A driverless forklift needs weight in the bay under its battery; 300 trucks a year.

Datum: middle of the bay, on top of the truck's floor.
- Bay: 804 mm across the truck, 204 fore and aft. The piece is lowered in by crane.
- Mass: at least 440 kg, centred in the bay.
- The floor is 20 thick. Pins of 16 mm stand 20 above it at ±220 across; holes for M16 screws from below lie at ±320.
- Two plastic strips, 10 thick, lie on top at 60 before and behind the middle. Each is held by M6 screws at ±300.
- A battery of 72 kg slides on these strips; its underside is 445 above the floor.
- It must not shift when the truck brakes or hits a kerb.
- Dry, indoors.

The bay's volume is fixed, so density counts. Steel plate gives 7.85 kg/l and needs no pattern, as an iron casting would. I flame-cut one slab of S235, 794 x 435 x 180 mm, which weighs 488 kg. It clears the bay by 5 mm at each end and 12 on each face, enough to lower it on a crane. Its top lies 10 under the battery, which is the strips' thickness.

Everything else is drilled in the edges. Two M20 threads at ±200 in the top take eye bolts, with about 2.4 kN on each. In the sole, 16.5 mm holes with wide countersinks find the pins, which then take the sideways forces. Two M16 threads only hold the slab down. Four M6 threads in the top take the strips' screws. The corners are rounded by 12 so that they don't catch on the way in.

CAD program (build123d, mm):

```python
"""Middle ballast. Drawn with y up, so that AFT points down and FORE up; z runs rearward from the slab's front face. The brief's datum lies at (0, 70, 90)."""

from functools import cache
from build123d import *

BOTTOM, FLOOR_T = 50, 20
FLOOR = BOTTOM + FLOOR_T
BULKHEAD_T = 6
REAR_BULKHEAD = 115
MID_BULKHEAD = 325
BALLAST_R = 12
MIDDLE_T, MIDDLE_HALF, MIDDLE_TOP, BAY_Y = 180, 397, 505, (REAR_BULKHEAD + BULKHEAD_T + MID_BULKHEAD) / 2
MIDDLE_BOLT_X = 320
MIDDLE_PIN_X = 220
MIDDLE_LIFT_X = 200
BALLAST_PIN_D, BALLAST_PIN_HOLE = 16, 16.5
SLIDE_Y = (BAY_Y - 60, BAY_Y + 60)
SLIDE_SCREW_X = 300
AFT = (0, -1, 0)
FORE = (0, 1, 0)
STAND = (Align.CENTER, Align.CENTER, Align.MIN)


def outline(*corners):
    """A closed outline through corners (u, v) or (u, v, radius)."""
    with BuildSketch() as sketch:
        Polygon(*[corner[:2] for corner in corners], align=None)
        for u, v, radius in (corner for corner in corners if len(corner) > 2):
            fillet(sketch.vertices().sort_by_distance((u, v, 0))[0], radius)
    return sketch.sketch


def frame(u0, u1, v0, v1, radius=0):
    """A rectangle between its edges."""
    return outline(*[(u, v, radius) if radius else (u, v) for u, v in ((u0, v0), (u1, v0), (u1, v1), (u0, v1))])


def paired(*corners):
    """Corners or places on the right, and their mirror images on the left."""
    return [*corners, *[(-corner[0], *corner[1:]) for corner in reversed(corners)]]


def aim(point, way):
    """A place whose z axis points along way."""
    return Plane(tuple(point), z_dir=way).location


def bore(d, depth, way, *points):
    """Holes that start at the points and run along way."""
    with Locations(*[aim(point, way) for point in points]):
        Cylinder(d / 2, depth, align=STAND, mode=Mode.SUBTRACT)


SLIDE_SCREWS = paired(*[(SLIDE_SCREW_X, y) for y in SLIDE_Y])


def ballast_holes(t, top, lifts, bolts=(), pins=()):
    """In a slab drawn upright: tapped holes for the crane's eye bolts, and tapped holes and pilot holes in the sole."""
    bore(20, 45, AFT, *[(u, top, t / 2) for u in lifts])
    for u in bolts:
        bore(16, 44, FORE, (u, FLOOR, t / 2))
    for u in pins:
        with Locations(aim((u, FLOOR, t / 2), AFT)):
            CounterSinkHole(BALLAST_PIN_HOLE / 2, BALLAST_PIN_D / 2 + 4, 26, counter_sink_angle=90)


@cache
def make_middle_ballast():
    with BuildPart() as slab:  # fills the battery's bay under the battery
        extrude(frame(-MIDDLE_HALF, MIDDLE_HALF, FLOOR, MIDDLE_TOP, BALLAST_R), MIDDLE_T)
        ballast_holes(MIDDLE_T, MIDDLE_TOP, *[(x, -x) for x in (MIDDLE_LIFT_X, MIDDLE_BOLT_X, MIDDLE_PIN_X)])
        bore(6, 20, AFT, *[(x, MIDDLE_TOP, MIDDLE_T / 2 + BAY_Y - y) for x, y in SLIDE_SCREWS])
    return slab.part


result = make_middle_ballast()
```
